A floor robot charges by driving over two sprung dock contacts, and this part is the robot's side of one of them. It lies on the outer face of a plastic floor 2.5 mm thick, which may be pierced within a field of 24 mm across the robot by 20 mm along it around the contact's centre, except at two screw bosses on its inner side, which are 6.3 mm across at the floor. These stand 3 mm outboard of that centre, one 2 mm behind it and one 11 mm ahead. Parking is loose, so the dock's contact may land up to 8 mm off centre in either direction. It presses inward and scrapes along the surface at every docking, and carries 1 A at 24 V. A wire of 1.2 mm over its insulation must be joined to the part on the floor's inner side. The surface sees damp floors and cleaning water. 100,000 are needed a year.

The contact has to be wide, thin and reachable from behind. One strip of 0.4 mm brass does all of this: it conducts well, bends without cracking and solders. Nickel plating keeps it bright in the damp. At 100,000 a year a progressive die pays.

The face is 19.4 by 17 mm, which covers a landing error of 8 mm, and its corners are rounded to 1.5 mm. An 8 mm wide tab on each side goes through the floor and is folded inward behind it, where it overlaps the plastic by 3 mm. The outboard tab then ends just over 0.5 mm short of the nearer screw boss, so it can't be longer. That holds the pad without screws or glue, and a folded tab is also where the wire is soldered. Every bend has an inner radius of 0.4 mm, equal to the thickness. The dock's contact presses the face onto the floor, so the tabs only resist scraping.

The part in build123d (millimetres):

```python
"""Charging pad. Its tabs pass through the floor and are folded over behind it.

It is drawn face up: z = 0 is the floor's outer face, and z points out of the robot, which is down when it drives.
"""

import math
from build123d import *

SKIN = 2.5
PAD_W = 19.4
PAD_L = 17
PAD_T = 0.4
TAB_W = 8
SIDES = (-1, 1)
AHEAD = Plane.XZ  # sketches in x and z, drawn out along -y


def rect(w, h, r=0, *at, turn=0):
    with BuildSketch() as s:
        with Locations(*(at or [(0, 0)])):
            RectangleRounded(w, h, r, turn) if r else Rectangle(w, h, turn)
    return s.sketch


def outline(points, r=0):
    """A polygon; a third number at a corner is its radius."""
    area = sum(a[0] * b[1] - b[0] * a[1] for a, b in zip(points, [*points[1:], points[0]]))
    with BuildSketch() as s:
        Polygon(*[p[:2] for p in points[::1 if area > 0 else -1]], align=None)
        for p in points:
            if radius := p[2] if len(p) > 2 else r:
                fillet(s.vertices().sort_by_distance((*p[:2], 0))[0], radius)
    return s.sketch


folded = True

t, x, reach = PAD_T, PAD_W / 2, 3
low, fold = -SKIN, math.pi * 0.75 * t
end = [(x + 2 * t, low - t, 2 * t), (x - reach, low - t), (x - reach, low), (x + t, low, t)] if folded else [(x + 2 * t, low + t - fold - reach), (x + t, low + t - fold - reach)]
tab = [(x - 1, t), (x + 2 * t, t, 2 * t), *end, (x + t, 0, t), (x - 1, 0)]
with BuildPart() as p:
    extrude(rect(PAD_W, PAD_L, 1.5), t)
    for s in SIDES:
        extrude(AHEAD * outline([(s * q[0], *q[1:]) for q in tab]), TAB_W / 2, both=True)

result = p.part
```
